In a wheel hub, two matched angular contact bearings of 45 × 75 × 16 mm stand back to back, and this part keeps their outer rings apart. It sits in the hub's 74.97 mm bore. A steel ring of 53 mm outside diameter does the same between the inner rings, and the bearings keep their light preload only if both are equally wide, cold or warm. The hub has room for up to 10 mm between the bearings, whose outer rings have flat faces from 66 mm diameter outward. For the wheel's shocks, allow 5 kN of thrust between the outer rings. Make 240 a year.

Equal width matters more than the width itself. I choose 8 mm, which spreads the bearings apart within the 10 mm available, and grind this ring together with its inner partner so that both come out the same.

C45 steel expands like the partner ring, so the preload holds as the hub warms; an aluminium ring would grow more and change it. Strength is no issue: 5000 N over the 546 mm² left at its chamfered end is 9 MPa.

The outside is 74.87 mm, 0.1 mm under the bore, so it slides in without jamming. The 68 mm bore keeps it on the flat of the outer rings and 7.5 mm clear of the partner ring. It is turned from tube, with 0.5 mm chamfers at one end, and oiled against rust.

The model, in CadQuery:

```python
"""Outer spacer."""

import cadquery as cq

FLAME_GAP = 0.1  # here the ring's clearance in the hub's bore, on the diameter
EDGE = 0.5
BEARING_OD = 75
HUB_BORE = BEARING_OD - 0.03
SPACER_W = 8
SHOULDER_D = 68

d = HUB_BORE - FLAME_GAP
bore_d = SHOULDER_D
length = SPACER_W
edge = EDGE

result = (
    cq.Workplane("XY")
    .circle(d / 2)
    .circle(bore_d / 2)
    .extrude(length)
    .faces(">Z")
    .edges()
    .chamfer(edge)
)
```
